A drone stands on two replaceable skid tubes, each held by five of these collars in a row. The collars are welded under the landing frame's legs.

Datum: the skid's axis, 20 mm above the ground.

- The skid is a 28 mm round tube. It must slide through all five collars, spread over 989 mm, after welding and coating.
- A leg of up to 35 mm diameter is welded on top; its foot is cut to suit the collar. The legs at both ends of the row lean 20° inward, across the skid.
- At one collar of each row, a level M5 bolt passes through the skid and stops it sliding.
- A hard landing puts 4.7 kN through a collar, from leg to ground.
- It must not stand lower than the ground line.

Yearly need: 400.

Five collars welded in a row never end up perfectly in line, and the coating takes room too. The bore is therefore 29 mm, 0.5 mm clear all round the skid.

Outside, 38 mm keeps the collar 1 mm off the ground and leaves a 4.5 mm wall, thick enough to weld to a thin leg without burning through. A length of 48 mm leaves 6.5 mm on each side of a 35 mm leg for the bead.

On concrete, 4.7 kN could bend the bare ring to about 155 MPa, more than weld-softened 6061 holds. It would then settle onto the skid inside, which backs it up. I accept that for a rare landing.

Each collar is a sawn piece of thick tube with one 5.5 mm cross hole at mid-length. Only one in five uses the hole, but drilling them all keeps a single part.

With its hole level, a collar at the end of the row can't be welded properly: the leaning leg's foot reaches down to 0.9 mm above the axis and covers the top 1.9 mm of the hole, so the bead would run into it and could drip into the skid's bore. I therefore have each end collar turned 20° with its leg before it is welded, so that the hole lies square to the leg; that leaves 4.8 mm between foot and hole for the bead. The bolt goes through a collar between the ends, whose hole stays level.

CAD program (OpenSCAD, mm):

```openscad
// Foot collar, drawn on end: z runs along the skid's axis from one end of the collar, and x points up to the leg.

$fn = 96;

CLEAR_5 = 5.5;
FOOT_D = 38;
FOOT_BORE = 29;
FOOT_L = 48;
eps = 0.01;

module tube(d, bore, length) {
    difference() {
        cylinder(d = d, h = length);
        translate([0, 0, -eps])
            cylinder(d = bore, h = length + 2 * eps);
    }
}

d = FOOT_D;
bore = FOOT_BORE;
length = FOOT_L;
hole_z = FOOT_L / 2;

difference() {
    tube(d, bore, length);
    translate([0, 0, hole_z])  // square to the leg, even a leaning one, to keep clear of its weld
        rotate([90, 0, 0])
            cylinder(d = CLEAR_5, h = 2 * d, center = true);
}
```
